The rubber cover of a charging socket must not get lost, so its tether is anchored to the underside of an ABS housing. The tether is silicone, 11 mm wide, and lies in a groove 11.6 mm wide and 3 mm deep. Where the anchor crosses it the tether is 1.6 mm thick, and it can be pierced. Nothing may stand out of the groove. The housing is watertight: its groove floor may take blind holes up to 2 mm deep, within a length of 9 mm and a width of 5 mm, but must not be pierced. Assume a tug of 20 N in any direction, under chlorinated water. One per robot, 50,000 a year.

A small staple does it, cemented into two blind holes. ABS matches the housing, so one solvent cement joins both, and it is injection moulded.

The bar is 6.9 × 3 mm and 1.3 mm thick. Flush with the groove's mouth, it leaves 1.7 mm above the floor for the 1.6 mm tether. The legs continue 2 mm into the housing. One passes through the tether, which forms a loop round it.

A sideways tug of 20 N bends that leg, 1.8 × 3 mm, over half the 1.7 mm gap: 20 × 0.85 = 17 N·mm on 1.62 mm³, or 10 MPa. A straight pull comes on the bar close beside the same leg. If the 19 mm² of that leg's cemented sides take it all, they carry 1 MPa. The legs taper by 0.6° to leave the mould. The other leg is 1.6 mm wide.

The part in build123d (millimetres):

```python
"""Tether staple. Cemented into the housing, over the end of the tether.
Drawn in its place on the robot, legs up: x runs along the groove, whose mouth is at z = 12 and whose floor is at z = 15."""

import math
from build123d import *

DRAFT, RIB_DRAFT = 1.0, 0.6
POD_Z = 12
RECESS_DEEP = 3
TETHER_X = -12
STAPLE_L, STAPLE_W, STAPLE_T = 7, 3, 1.3
STAPLE_LEGS, STAPLE_DEEP = [(TETHER_X - 1.7, TETHER_X - 0.1), (TETHER_X - STAPLE_L, TETHER_X - STAPLE_L + 1.8)], 2


def polygon(*corners):
    """Sketch through (x, y) corners; a third number rounds that corner."""
    with BuildSketch() as sketch:
        points = [c[:2] for c in corners]
        turn = sum(a[0] * b[1] - a[1] * b[0] for a, b in zip(points, points[1:] + points[:1]))
        Polygon(*(points if turn > 0 else points[::-1]), align=None)
        for x, y, radius in (c for c in corners if len(c) == 3):
            fillet(sketch.vertices().sort_by_distance((x, y, 0))[0], radius)
    return sketch.sketch.face()


def box_sketch(x0, x1, y0, y1, radius=0):
    return polygon(*[(x, y, radius) if radius else (x, y) for x, y in ((x0, y0), (x1, y0), (x1, y1), (x0, y1))])


def drafted(sketch, z0, z1, angle=DRAFT, on=Plane.XY):
    """A sketch at z0, extruded to z1; it narrows on the way by the draft angle, or widens if that is negative."""
    way = Vector(0, 0, math.copysign(1, z1 - z0))
    solid = Solid.extrude(Pos(0, 0, z0) * sketch, way * abs(z1 - z0))
    if angle:
        sides = [f for f in solid.faces() if abs(f.normal_at().Z) < 0.5]
        solid = solid.draft(sides, Plane((0, 0, z0), z_dir=way), angle)
    return on.location * solid


def rib(x0, x1, y0, y1, z0, z1, angle=RIB_DRAFT):
    return drafted(box_sketch(x0, x1, y0, y1), z0, z1, angle)


with BuildPart() as part:
    add(rib(STAPLE_LEGS[1][0], STAPLE_LEGS[0][1], -STAPLE_W / 2, STAPLE_W / 2, POD_Z, POD_Z + STAPLE_T, 0))
    for x0, x1 in STAPLE_LEGS:
        add(rib(x0, x1, -STAPLE_W / 2, STAPLE_W / 2, POD_Z + STAPLE_T, POD_Z + RECESS_DEEP + STAPLE_DEEP))

result = part.part
```
